Design the sound lining for the connection end of a screw feeder's hood. It is fixed to the hood and goes up and down with it.

Heights are from the bench, y from the middle of the end wall, positive to the rear.
- Flat wall: 297 mm wide. The linings of the rounded corners adjoin on both sides.
- Base plate below at 35; a loose lid of 10 N rests on the linings at 399.
- A recessed grip in the wall, centred at y = 0, height 208: its tray is 88 x 47 mm and reaches 17.5 mm inward.
- A connection panel with sockets and switches stays on the machine: y -135 to 58, up to 160.
- So does a sheet metal niche for the air set: y 58.5 to 141, up to 240.
- The hood lifts straight up past both.
- The machine may make 75 dB(A) at 1 m.
- Yearly need: 300.

Most of this wall's lower half belongs to the connections, so the lining covers what remains. It is cut from 20 mm acoustic foam, 2.5 mm thicker than the grip's tray is deep. The blank is 297 x 364 mm and fills the flat wall from the base plate to the lid, which rests on its top edge.

The grip's opening is 90 x 49 mm, about 1 mm clear of the tray all round.

A stepped notch, open at the bottom, lets the hood rise past the panel and the niche. It reaches 168 mm above the bench over the panel and 242 mm over the niche. In front of the panel, a leg of foam 11.5 mm wide is left. Behind the niche only 5.5 mm would be left, a strip too thin to handle and glue, so there the notch runs out through the edge.

Sound can still leave through the notch, so the noise level has to be measured on the machine.

CAD program (FreeCAD, mm):

```python
"""Right lining, for the connection end. It is drawn flat: x is the brief's y, y the height above the base plate, which lies 35 above the bench, and z points out to the hood's wall."""

import FreeCAD as App
import Part
from FreeCAD import Vector

HOOD_W = 340
RIM_Z = 405
SHEET_T = 1.5  # the hood's stainless sheet
FOAM_T = 20
LID_T = 5
LID_Z = RIM_Z - 1 - LID_T
GRIP_Z = 208
GRIP_CUT_W, GRIP_CUT_H, GRIP_CUT_R = 88, 47, 2
NOTCH_PLAY, NOTCH_R, FOAM_NOTCH_Z = 2, 6, 168  # the right end clears the connection panel and the air niche
FOAM_PLAY = 1  # round the grip
ROOM_Y = HOOD_W / 2 - SHEET_T - FOAM_T
FOOT_H = 20
BASE_T = 15
BASE_TOP = FOOT_H + BASE_T
PANEL_Y = (-135, 58)
NICHE_Y, NICHE_H = (58.5, 141), 205


def outline(*corners):
    """A block as thick as the foam, through corners (x, y) or (x, y, radius)."""
    points = [Vector(corner[0], corner[1], 0) for corner in corners]
    block = Part.Face(Part.makePolygon(points + points[:1])).extrude(Vector(0, 0, FOAM_T))
    rounded = [corner for corner in corners if len(corner) == 3]
    radius = rounded[0][2]  # the same at every rounded corner
    middles = [Vector(x, y, FOAM_T / 2) for x, y, _ in rounded]
    edges = [e for e in block.Edges if any(e.CenterOfMass.distanceToPoint(m) < 1e-4 for m in middles)]
    return block.makeFillet(radius, edges)


def hood_notch(floor, low, rear):
    """The right end's opening, over a lower edge at `floor`: it steps up from the connection panel to the air niche."""
    front, step, high = PANEL_Y[0] - NOTCH_PLAY, NICHE_Y[0] - NOTCH_PLAY, BASE_TOP + NICHE_H + NOTCH_PLAY
    return outline((front, 0), (rear, 0), *[(y, z - floor, NOTCH_R) for y, z in ((rear, high), (step, high), (step, low), (front, low))])


def make_left_lining():
    lining = Part.makeBox(2 * ROOM_Y, LID_Z - BASE_TOP, FOAM_T, Vector(-ROOM_Y, 0, 0))
    x = GRIP_CUT_W / 2 + FOAM_PLAY
    y = GRIP_CUT_H / 2 + FOAM_PLAY
    grip_y = GRIP_Z - BASE_TOP
    grip = outline(*[(sx * x, grip_y + sy * y, GRIP_CUT_R) for sx, sy in ((-1, -1), (1, -1), (1, 1), (-1, 1))])
    return lining.cut(grip)


lining = make_left_lining().cut(hood_notch(BASE_TOP, FOAM_NOTCH_Z, HOOD_W / 2))

result = lining
Part.show(result)
```
